- Fixed bearing for the latch lever on a wheelchair footrest.
- Datum: underside of a 3 mm steel plate with an uncoated 7.0 mm hole. The part is fastened there for good, fitted from below.
- An M5 screw, which turns with the lever, runs through it.
- The lever is a channel, 10.8 mm inside, that slides on sideways. Its upper flange must run 1 mm above the plate, with a few tenths of end play overall.
- A coil spring sits round it below the plate: 6.5 mm high, 9.2 mm inside, shrinking to 9.0 mm when wound.
- Sideways load 100 N; the lever turns 17°.
- Wet, salty surroundings.
- 30,000 needed each year.

One stepped sleeve does three jobs: bearing, spacer and spring post. It is cold headed and pierced from C10C, then zinc plated.

The neck is knurled and measures 7.1 mm over the knurl, 0.1 mm over the plate's hole, and is pressed in from below until the 8.3 mm shoulder seats on the underside. It stands 1 mm proud on top to carry the upper flange. Below, the 8.3 mm part is 6.5 mm long, as high as the spring, and 0.7 mm smaller than the wound coil.

The whole length is 10.5 mm, so the channel has 0.3 mm of end play. Both outer ends are rounded, 0.4 mm above and 0.6 mm below, to lead the flanges on as the lever slides over.

The neck's wall is only 0.9 mm, so pressing it in closes the bore. The bore is therefore made 5.3 mm, and an M5 screw should still turn freely afterwards; a trial press-in must confirm that.

The part in FreeCAD (millimetres):

```python
"""Pivot bush. Fast in the plate and spans the lever's channel; the screw turns in the bore, and the arbor carries the spring.

z = 0 is the arbor's foot, 6.5 mm below the plate's underside. The neck's knurl isn't drawn.
"""

import FreeCAD as App
import Part
from FreeCAD import Vector

PLATE_T = 3
BUSH_HOLE, BUSH_GRIP, BUSH_BORE = 7, 0.1, 5.3  # the knurled pivot bush is pressed into the bare hole; its bore has room to close
BUSH_PROUD = 1
ARBOR_D = 8.3
ARBOR_L = 6.5
BUSH_L = BUSH_PROUD + PLATE_T + ARBOR_L
NECK_D = BUSH_HOLE + BUSH_GRIP


def rim(shape, z):
    return [e for e in shape.Edges if abs(e.CenterOfMass.z - z) < 1e-4]


arbor = Part.makeCylinder(ARBOR_D / 2, ARBOR_L)
arbor = arbor.makeFillet(0.6, rim(arbor, 0))
arbor = arbor.makeFillet(0.2, rim(arbor, ARBOR_L))

neck = Part.makeCylinder(NECK_D / 2, BUSH_L - ARBOR_L, Vector(0, 0, ARBOR_L))
neck = neck.makeFillet(0.4, rim(neck, BUSH_L))

bore = Part.makeCylinder(BUSH_BORE / 2, BUSH_L + 2, Vector(0, 0, -1))
bush = arbor.fuse(neck).cut(bore).removeSplitter()

result = bush
Part.show(result)
```
